- Closes the front of a pocket that holds a small slide switch in a toy cable car.
- Datum: a shaft's axis in the pocket's front face; x sideways, y up, z forward.
- Switch: 12.8 mm wide, y 9.8 to 15.8, on an 18 mm wide base down to y 8.2. Its front lies 0.1 mm behind the datum face.
- Two posts at (±14, 10), faces at z 0, take 2.3 × 8 self-tapping screws with 4.4 mm heads.
- The shaft's bearing boss, 8.4 mm across, stands 1.6 mm proud of the face.
- A sliding rod's fork passes above y 16.2.
- A 34 mm pulley turns on the shaft, its rim 5.7 mm in front of the face; screw heads must clear it too.
- Load: the 1.3 g switch in an 850 mm drop.
- Quantity: 50,000 a year, used indoors.

The switch already sits in a pocket, so the cap only has to keep it from coming forward. It is one ABS moulding with a flat seating face that lies 0.1 mm in front of the switch and doesn't squeeze it.

Two ears, 35 mm over all and 1.5 mm thick, carry 2.7 mm clearance holes at the posts. With 1.5 mm under the heads, a screw has 6.5 mm left for the post. Its 1.9 mm head ends 3.4 mm in front of the face, 2.3 mm short of the pulley.

The middle rises 3 mm and is hollowed from behind, which leaves a 1.5 mm front wall and makes the cap stiffer than a flat strip. Its lower edge at y 4.8 clears the bearing boss by 0.6 mm, and its top at y 15.5 stays below the rod's fork. All features draw straight out of a plain two-part mould.

CAD program (CadQuery, mm):

```python
"""Reversing switch cap."""

import cadquery as cq

WALL = 1.5
DRAFT = 2
ROUND = 0.5  # on edges and in corners
CLEAR_D = 2.7
BEAM_TOP = 15.5
POCKET_W = 16
POST_AT = (14, 10)
CAP_EAR_L, CAP_EAR_H, CAP_LOW, CAP_RISE = 35, 8, 4.8, 3


def pair(x, y):
    return [(x, y), (-x, y)]


def square_feature(width, height, depth, at):
    """Rectangular pad or pocket, of that size at the start, drafted and rounded at the far end."""
    return (
        cq.Workplane("XY", origin=at)
        .rect(width, height)
        .extrude(depth, taper=DRAFT)
        .faces(">Z")
        .edges()
        .fillet(ROUND)
    )


ears = cq.Sketch().rect(CAP_EAR_L, CAP_EAR_H).vertices().fillet(1)
cap = cq.Workplane("XY", origin=(0, POST_AT[1], 0)).placeSketch(ears).extrude(WALL, taper=DRAFT)

middle = (0, (CAP_LOW + BEAM_TOP) / 2, 0)
cap = cap.union(square_feature(POCKET_W, BEAM_TOP - CAP_LOW, CAP_RISE, middle))
cap = cap.cut(square_feature(POCKET_W - 4 * WALL, BEAM_TOP - CAP_LOW - 2 * WALL, CAP_RISE - WALL, middle))

holes = cq.Workplane("XY").pushPoints(pair(*POST_AT)).circle(CLEAR_D / 2).extrude(CAP_RISE)
cap = cap.cut(holes)

result = cap
```
